- Ties two belly straps to the right pelvis arm of a walking exoskeleton.
- The arm's inner face is flat. The straps' plane meets it in an upright line, at 54° of turn from the face. Datum: that line, at the upper strap's height.
- On the arm, three M6 screws 23 mm apart: 16.4, 14.4 and 12.4 mm behind the line, at heights of +12.3, −10.7 and −33.6 mm.
- In the straps' plane, each strap ends in an eye for an M5 screw: 16.8 mm ahead of the line at −0.7 mm, and 13.4 mm ahead at −80.7. The straps are 18 mm wide.
- Each strap pulls forward and inward with up to 500 N.
- There is no room for nuts behind the eyes.
- Next to clothing and sweat. 20 a year.

Two flat faces at an angle call for bent sheet. I cut it from 2.5 mm stainless 304, which stands sweat, and bend it once on the brake by 54°. The flange then lies in the straps' own plane, so they pull along it and do not twist at their screws.

The base is 21.5 mm long before the bend and takes the three M6 screws in 6.6 mm holes. It is only as tall as the screw row needs. The flange runs further down, to 90 mm below the datum, to reach the lower eye. The bend runs down with it, so the overhanging part is an angle and not a flat strip.

Both eye holes are tapped M5 in the sheet, as no nut fits behind. A strap bears there with 500 / (5 × 2.5) = 40 MPa.

The inside of the bend has a radius of one thickness. Corners are rounded by 5 mm for the clothes beside it.

CAD program (build123d, mm):

```python
"""Right strap anchor."""

import functools
import math
from bisect import bisect
from build123d import *

HIP_HALF = 238
SPLAY, LEAN = 2, 3  # the legs close in toward the feet; the uprights lean back
CLEAR = {2.5: 2.9, 3: 3.4, 4: 4.5, 5: 5.5, 6: 6.6}
PARTING = 205
UPRIGHT_HOLES = [(x, y) for x in (-21, 21) for y in (184, 207, 230)]
ANCHOR_SEAT, ANCHOR_T = -39.5, 2.5  # the plate that holds the ladder straps lies on the inner face of the arm
CLOTH = 1.5
WEBBING = 1.5
CORSET_X = -181
CORSET_TILT = 3.5
CORSET_BACK = 80
CORSET_SIDE = 12
CORSET_R = 110
WING_R = 92
BELLY_T = 12
BELT_Z = (22, -58)
BELT_WRAP, RING_WIRE, RING_PITCH = 10, 4, 16
ADD, CUT, KEEP = Mode.ADD, Mode.SUBTRACT, Mode.INTERSECT
HERE = Location()
TURN = Rot(0, 180, 0)


def prism(sketch, z0, z1, mode=ADD, on=Plane.XY):
    extrude(on.offset(z0) * sketch, z1 - z0, dir=on.z_dir, mode=mode)


def length(path):
    return sum(math.radians(abs(p[1])) * p[0] if isinstance(p, tuple) else p for p in path)


def walk(path, s, off=0):
    """Place and heading s along a path that starts at the origin toward +x, and off to its left."""
    x = y = heading = 0
    for k, p in enumerate(path):
        run = s if k == len(path) - 1 else min(s, length([p]))
        if isinstance(p, tuple):
            r = math.copysign(p[0], p[1])
            x, y = x + r * (math.sin(heading + run / r) - math.sin(heading)), y - r * (math.cos(heading + run / r) - math.cos(heading))
            heading += run / r
        else:
            x, y = x + run * math.cos(heading), y + run * math.sin(heading)
        s -= run
        if s <= 0:
            break
    return x - off * math.sin(heading), y + off * math.cos(heading), heading


def on_path(path, s, off=0, z=0):
    """A frame on the path: X along it, Y to its left."""
    x, y, heading = walk(path, s, off)
    return Pos(x, y, z) * Rot(0, 0, math.degrees(heading))


def smooth(rows, s):
    """The rows' values at s, on curves that pass through them and never overshoot."""
    k = min(max(bisect([r[0] for r in rows], s) - 1, 0), len(rows) - 2)
    a, b = rows[k], rows[k + 1]
    h, out = b[0] - a[0], []
    t = (s - a[0]) / h
    for i in range(1, len(a)):
        rate = lambda j: (rows[j + 1][i] - rows[j][i]) / (rows[j + 1][0] - rows[j][0])
        mean = lambda p, q: 2 * p * q / (p + q) if p * q > 0 else 0
        p, q = mean(rate(max(k - 1, 0)), rate(k)), mean(rate(k), rate(min(k + 1, len(rows) - 2)))
        out.append((1 + 2 * t) * (1 - t) ** 2 * a[i] + t * (1 - t) ** 2 * h * p + t * t * (3 - 2 * t) * b[i] + t * t * (t - 1) * h * q)
    return out


def edge_rows(rows, s0, s1, corner, trim=0):
    """(s, bottom, top) at close steps from s0 to s1, trim inside the rows, with round corners at both ends."""
    turns = [corner * (1 - math.cos(k * math.pi / 16)) for k in range(8)] if corner else []
    count = round((s1 - s0 - 2 * corner) / 5)
    steps = [s0 + d for d in turns] + [s0 + corner + (s1 - s0 - 2 * corner) * k / count for k in range(count + 1)] + [s1 - d for d in reversed(turns)]
    out = []
    for s in steps:
        (low, high), before, after = smooth(rows, s), smooth(rows, s - 6), smooth(rows, s + 6)
        short = max(corner - min(s - s0, s1 - s), 0)
        drop = corner - math.sqrt(max(corner**2 - short**2, 0))
        steep = [math.hypot(1, (b - a) / 12) for a, b in zip(before, after)]
        out.append((s, low + drop + trim * steep[0], high - drop - trim * steep[1]))
    return out


def band_plan(path, off0, off1):
    """The strip between two offsets to the left of the path."""
    marks = [length(path[:k]) for k in range(len(path) + 1)]
    with BuildSketch() as plan:
        with BuildLine():
            for off in (off0, off1):
                for p, a, b in zip(path, marks, marks[1:]):
                    spots = [walk(path, s, off)[:2] for s in (a, (a + b) / 2, b)]
                    ThreePointArc(*spots) if isinstance(p, tuple) else Line(spots[0], spots[2])
            for s in (0, marks[-1]):
                Line(walk(path, s, off0)[:2], walk(path, s, off1)[:2])
        make_face()
    return plan.sketch


def band(path, off0, off1, edges):
    """A sheet that stands on the path, cut square to its face along the given edges."""
    corners = [(off0 - 1, 1), (off1 + 1, 1), (off1 + 1, 2), (off0 - 1, 2)]
    points = [[Vector(*walk(path, row[0], off)[:2], row[i]) for row in edges] for off, i in corners]
    rails = [Edge.make_spline(p, parameters=list(range(len(edges)))) for p in points]
    faces = [Face.make_surface_from_curves(a, b) for a, b in zip(rails, rails[1:] + rails[:1])]
    faces += [Face(Wire.make_polygon([p[k] for p in points])) for k in (0, -1)]
    with BuildPart() as sheet:
        prism(band_plan(path, off0, off1), min(r[1] for r in edges) - 2, max(r[2] for r in edges) + 2)
        add(Solid(Shell(faces)).fix(), mode=KEEP)
    return sheet.part


def leg_frame(side):
    """At the hip, about the middle between the hips: X forward, Y up, Z along the axis toward the right. Side -1 is the right."""
    return Pos(0, side * HIP_HALF, 0) * Rot(-side * SPLAY, 0, 0) * Rot(90, 0, 0)


def upright_frame(side):
    """The hip's upper arm, with Z outward."""
    return leg_frame(side) * Rot(0, 0, LEAN) * (TURN if side > 0 else HERE)


CORSET = Pos(CORSET_X, 0, PARTING) * Rot(0, CORSET_TILT, 0)
POST_HOLES = {side: [(x, y) for x, y in UPRIGHT_HOLES if x * side < 0] for side in (1, -1)}  # the front row; that of the other side is the rear row, which also holds the anchor


def hemmed(path, rows, corner, hem):
    return edge_rows(rows, 0.5 + hem, length(path) - 0.5 - hem, max(corner - hem, 2), hem)


FRONT_FLAT = CORSET_BACK + 2 * CORSET_R - 2 * WING_R
EYE = RING_WIRE / 2 + 0.1 + WEBBING
STRAP_LEAD = 10
PILE_T = 1
BELT_R = WING_R + BELLY_T + CLOTH
TAB_RUN = 12
BUCKLE_TURN = 26
LADDER_OFF = 4.5


def ring_frame(side, z):
    """Beside the outer bar of a belt's ring, about the middle between the hips: X along the belt toward that side, Y inward."""
    way = [FRONT_FLAT / 2, (BELT_R, BELT_WRAP), STRAP_LEAD + RING_PITCH]
    return CORSET * Pos(CORSET_R + CORSET_SIDE + BELT_R, 0, z) * Rot(0, 0, 90) * (HERE if side > 0 else TURN) * on_path(way, length(way), -PILE_T)


def buckle_frame(side, z):
    return ring_frame(side, z) * Pos(TAB_RUN, -EYE, 0) * Rot(0, 0, BUCKLE_TURN)


def anchor_layout():
    """The right anchor's frame and path, its holes for the upright's screws and for the ladder straps, and how far those are from their buckles."""
    seat, straps = Plane(upright_frame(-1)).offset(ANCHOR_SEAT), [Plane(buckle_frame(-1, z) * Pos(0, -LADDER_OFF, 0)) for z in BELT_Z]
    corner, up = seat.intersect(Axis(straps[0].origin, straps[0].x_dir)), straps[0].y_dir.cross(seat.z_dir).normalized()
    bend = Plane(corner, up.cross(seat.z_dir), up)
    turn = 180 - bend.y_dir.get_angle(straps[0].y_dir) if bend.y_dir.dot(straps[0].y_dir) < 0 else bend.y_dir.get_angle(straps[0].y_dir)
    path = [ANCHOR_BASE, (2 * ANCHOR_T, turn), ANCHOR_FLANGE]
    short, reach = 2 * ANCHOR_T * math.tan(math.radians(turn / 2)), round((corner - straps[0].origin).length - ANCHOR_EYE)
    posts = [bend.to_local_coords(seat.from_local_coords((x, y, 0))) for x, y in POST_HOLES[1]]
    eyes = [bend.to_local_coords(strap.from_local_coords((reach, 0, 0))) for strap in straps]
    return (bend.location * Pos(-ANCHOR_BASE - short, 0, 0), path, [(ANCHOR_BASE + short + p.X, p.Z) for p in posts],
            [(length(path[:2]) - short + math.hypot(p.X, p.Y), p.Z) for p in eyes], reach)


ANCHOR_BASE, ANCHOR_FLANGE, ANCHOR_EYE, ANCHOR_ROWS = 22, 21, 17, [(0, -44, 22), (10, -48, 22), (22, -90, 22), (49, -90, 12)]
ANCHOR, ANCHOR_PATH, ANCHOR_POSTS, ANCHOR_EYES, LADDER_REACH = anchor_layout()
ANCHOR_EDGES = hemmed(ANCHOR_PATH, ANCHOR_ROWS, 5, 0)


@functools.cache
def make_strap_anchor_right():
    """Its flange lies in the line of the ladder straps. The origin is on the arm's face, 24.5 mm behind the datum line and level with the datum; X runs forward, Y inward, Z up."""
    with BuildPart() as plate:
        add(band(ANCHOR_PATH, 0, ANCHOR_T, ANCHOR_EDGES))
        for spots, d in ((ANCHOR_POSTS, CLEAR[6]), (ANCHOR_EYES, 5)):
            with Locations(*[on_path(ANCHOR_PATH, s, ANCHOR_T / 2, z) * Rot(90, 0, 0) for s, z in spots]):
                Cylinder(d / 2, ANCHOR_T, mode=CUT)
    return plate.part


result = make_strap_anchor_right()
```
